Shaft for a 4 kW motor. Everything is measured inward from the shoulder behind the output end.

- Output end: 28 mm diameter, 60 long, with an 8 x 7 x 50 key and an M10 tapped centre.
- Drive bearing: 30 bore, from 15 to 34, held lengthwise both ways.
- Rotor core: 36 bore, from 62.5 to 210.5, put on from the fan end. The rings at its ends leave a 42 mm bore.
- Fan-end bearing: 25 bore, from 229 to 244, pushed toward the drive end by a spring.
- Fan: 20 bore with a flat 8 mm from the axis, from 259, 22 long.
- Seals: one rubber V-ring grips the 30 mm diameter from 2 to 8, another the 25 mm diameter from 252 to 258.

The belt pulls 1,200 N at the middle of the output end, with 900 N of thrust either way. Torque is 26 Nm, about 60 at the peak. The rotor has only 0.35 mm of air round it.

The key seat asks for a medium-carbon steel, C45, turned from bar and ground on the bearing seats. Grinding runs between centres, and the M10 hole gives one only in the output end. The fan end therefore has its own 60-degree centre, with a 3.15 mm pilot and a 6.7 mm mouth, drilled before the seats are ground. Diameters step down from a 38 mm collar both ways, so every part slides on from its own end.

The collar stops the drive bearing on one side and the core on the other, and clears the end ring by 2 mm. A circlip groove, 28.6 mm across, holds the bearing's outer side. Belt bending there is 1,200 x 45 / 2,297 = 24 MPa nominal, low even with the notch. With 36 mm through the core the shaft bows about 0.01 mm.

The core seat is turned to the bore's size, and 60 mm of it is knurled 0.08 mm larger. The core is guided on plain steel for 80 mm before the knurl bites and takes the torque.

A 32 mm neck backs the fan-end bearing. A second groove keeps the fan on.

The model, in CadQuery:

```python
"""Shaft."""

import cadquery as cq

CHAMFER = 0.5  # on the shaft's steps and ends
FRAME_X = 38
CORE_FROM = 24.5
CORE_L = 148
ROTOR_BORE = 36
CORE_X = FRAME_X + CORE_FROM + CORE_L / 2
END_D = 28
END_L = 60
KEY_L = 50
KEY_W = 8
KEY_H = 7
KEY_DEPTH = 4
END_TAP = 10
END_TAP_L = 22
CENTRE_D, CENTRE_BORE, CENTRE_L, PILOT_D, PILOT_L = 14.9, 10.5, 7.5, 8.5, 27.5
FAN_CENTRE_D, FAN_CENTRE_L, FAN_PILOT_D, FAN_PILOT_L = 6.7, 3.07, 3.15, 5.9  # 60 degrees; depths from the end face
KEY_FIT = 0.03  # P9
FRONT_BEARING, REAR_BEARING = (30, 72, 19), (25, 52, 15)  # ISO 15: 6306 and 6205
FRONT_SEAT = 15
REAR_SEAT = 229
SEAT_FIT = 0.01
COLLAR_D, NECK_D, KNURL_FROM, KNURL_L, KNURL_FIT = 38, 32, 70, 60, 0.08
FAN_X, FAN_BORE, FAN_FLAT, HUB_L, SHAFT_END = 259, 20, 8, 22, 286
FAN_PLAY = 0.2
FRONT_GROOVE, FAN_GROOVE = (28.6, 1.6), (19, 1.3)  # DIN 471
SHAFT_STEPS = [(END_D, 0), (FRONT_BEARING[0] + SEAT_FIT, FRONT_SEAT + FRONT_BEARING[2]), (COLLAR_D, CORE_X - CORE_L / 2),
               (ROTOR_BORE, CORE_X + CORE_L / 2), (NECK_D, REAR_SEAT), (REAR_BEARING[0] + SEAT_FIT, FAN_X), (FAN_BORE, SHAFT_END)]
GROOVES = [(FRONT_SEAT - FRONT_GROOVE[1], *FRONT_GROOVE), (FAN_X + HUB_L + FAN_PLAY, *FAN_GROOVE)]


def stepped(start, *steps):
    """The half section of a shaft or bore: each step is (diameter, x at its end)."""
    points = [(start, 0)]
    for d, x in steps:
        points += [(points[-1][0], d / 2), (x, d / 2)]
    return cq.Workplane("XY").polyline(points + [(steps[-1][1], 0)]).close()


def across(x):
    return cq.Workplane("YZ", origin=(x, 0, 0))


shaft = stepped(-END_L, *SHAFT_STEPS).revolve(360, (0, 0, 0), (1, 0, 0))
rims = [f.outerWire().Edges()[0] for f in shaft.faces("|X").vals()]
shaft = shaft.newObject(rims).chamfer(CHAMFER)
shaft = shaft.union(across(KNURL_FROM).circle((ROTOR_BORE + KNURL_FIT) / 2).extrude(KNURL_L))  # the knurl's crests

for x, d, width in GROOVES:
    shaft = shaft.cut(across(x).circle(COLLAR_D / 2).circle(d / 2).extrude(width))

keyway = (
    cq.Workplane("XY", origin=(-END_L / 2, 0, END_D / 2 - KEY_DEPTH))
    .slot2D(KEY_L, KEY_W - KEY_FIT)
    .extrude(KEY_H)
)
shaft = shaft.cut(keyway)
shaft = shaft.cut(across(FAN_X).center(0, FAN_FLAT + 2).rect(FAN_BORE, 4).extrude(SHAFT_END - FAN_X))

for d, depth in (CENTRE_BORE, CENTRE_L), (END_TAP, END_TAP_L), (PILOT_D, PILOT_L):
    shaft = shaft.cut(across(-END_L).circle(d / 2).extrude(depth))
shaft = shaft.cut(across(-END_L).circle(CENTRE_D / 2).extrude(CENTRE_L, taper=30))

# The fan end's centre, for grinding
fan_centre = cq.Workplane("XY").polyline([
    (SHAFT_END, 0), (SHAFT_END, FAN_CENTRE_D / 2), (SHAFT_END - FAN_CENTRE_L, FAN_PILOT_D / 2),
    (SHAFT_END - FAN_PILOT_L, FAN_PILOT_D / 2), (SHAFT_END - FAN_PILOT_L, 0),
]).close()
shaft = shaft.cut(fan_centre.revolve(360, (0, 0, 0), (1, 0, 0)))

result = shaft
```
